The end fitting of a prosthetic forearm: it seats a removable wrist drive in a thin nylon shell.

- Datum: forearm axis, z = 0 at the wrist face, negative into the forearm.
- Shell: bore 50.2 mm, ending at z = -2, about 57 mm outside there. The fitting stays in it for good.
- Wrist drive: a 43.96 mm round housing from z -22 to -0.5, with a plate behind it to z -28. Its motor reaches 21.5 mm off the axis and must pass through from the front.
- Three M3 countersunk screws run in from the shell's outside to the housing, at z -9 and 30°, 150° and 270°.
- Loads: 2.6 N m of twist at the drive's peak; 3 kg held 98 mm beyond the wrist.
- The drive comes out for service. 25 a year.

Nylon would wear and go out of round if the drive were pushed in and out of it, so the seat is metal. The ring is turned from 6061 tube, which saves boring out a solid bar; the flange sets the tube's size, so at least half of the metal is still cut away.

The bore is 44 mm: a sliding fit on the housing, and 0.5 mm clear of the motor as it passes. The outside is 50 mm, with 0.1 mm all round for resin. At 30 mm the ring supports the whole housing and covers the plate behind it.

The load bends the wrist with 3 × 9.81 × 0.098 = 2.9 N m, and the twist puts 2.6 / 0.025 = 104 N on the bonded surface, little for a bond of this length. Two grooves, 2 mm wide and 0.8 deep, key the resin to the ring against a pull along the axis; 2.2 mm of wall remains under them. They run all round and the shell's bore is plain, so they don't hold the twist, nor anything if the resin comes off the nylon. If the bond lets go, the three screws hold the ring, since they pass through shell and ring into the housing: the twist puts 104 / 3 = 35 N on each.

A 56 mm flange, 2 mm thick, stops against the shell's end and protects its edge. Three 3.4 mm holes pass the screws.

CAD program (build123d, mm):

```python
"""Wrist ring."""

import math
from build123d import *

RING_GROOVES = (-26, -19)
WRIST_RING_D = 50
WRIST_RING_L = 30
ROTATOR_D = 44
WRIST_SCREW_Z = -9
WRIST_SCREW_ANGLES = (30, 150, 270)
CLEAR = {2: 2.4, 2.5: 2.9, 3: 3.4, 4: 4.5, 5: 5.5}


def radial(radius, angle, z):
    """A place on a barrel, with its Z pointing outward."""
    return Rot(0, 0, angle) * Pos(radius, 0, z) * Rot(0, 90, 0)


def outline(points, plane=Plane.XY):
    """A face through points (u, v[, corner]): a positive corner is a chamfer, a negative one a radius."""
    edges, ends = [], []
    for before, here, after in zip(points[-1:] + points[:-1], points, points[1:] + points[:1]):
        p, corner = Vector(*here[:2]), here[2] if len(here) > 2 else 0
        a, b = (Vector(*before[:2]) - p).normalized(), (Vector(*after[:2]) - p).normalized()
        opening = math.radians(a.get_angle(b)) / 2
        reach = corner if corner >= 0 else -corner / math.tan(opening)
        ends.append((p + a * reach, p + b * reach, p + (a + b).normalized() * -corner * (1 / math.sin(opening) - 1) if corner < 0 else None))
    for (start, end, crown), (following, _, _) in zip(ends, ends[1:] + ends[:1]):
        if crown is not None:
            edges.append(Edge.make_three_point_arc(start, crown, end))
        edges += [Edge.make_line(p, q) for p, q in ((start, end), (end, following))[crown is not None:] if (q - p).length > 1e-6]
    face = Face(Wire(edges))
    return plane * (face if face.normal_at().Z > 0 else -face)


def turn(points, mode=Mode.ADD):
    """Revolves an outline of (radius, z[, corner]) about Z."""
    revolve(outline(points, Plane.XZ), Axis.Z, mode=mode)


def pegs(places, d, z0, z1, mode=Mode.ADD):
    """Cylinders between two heights at points or places."""
    with Locations(*places), Locations((0, 0, (z0 + z1) / 2)):
        Cylinder(d / 2, abs(z1 - z0), mode=mode)


def holes(places, d, z0, z1):
    pegs(places, d, z0, z1, Mode.SUBTRACT)


WRIST_RING = [(ROTATOR_D / 2, -WRIST_RING_L, 0.5), (WRIST_RING_D / 2, -WRIST_RING_L, 0.5), *[(WRIST_RING_D / 2 - deep, z + dz) for z in RING_GROOVES for deep, dz in ((0, 0), (0.8, 0), (0.8, 2), (0, 2))],
              (WRIST_RING_D / 2, -2), (28, -2), (28, 0, 0.5), (ROTATOR_D / 2, 0, 0.5)]

with BuildPart() as ring:
    turn(WRIST_RING)
    holes([radial(WRIST_RING_D / 2, angle, WRIST_SCREW_Z) for angle in WRIST_SCREW_ANGLES], CLEAR[3], -5, 1)

result = ring.part
```
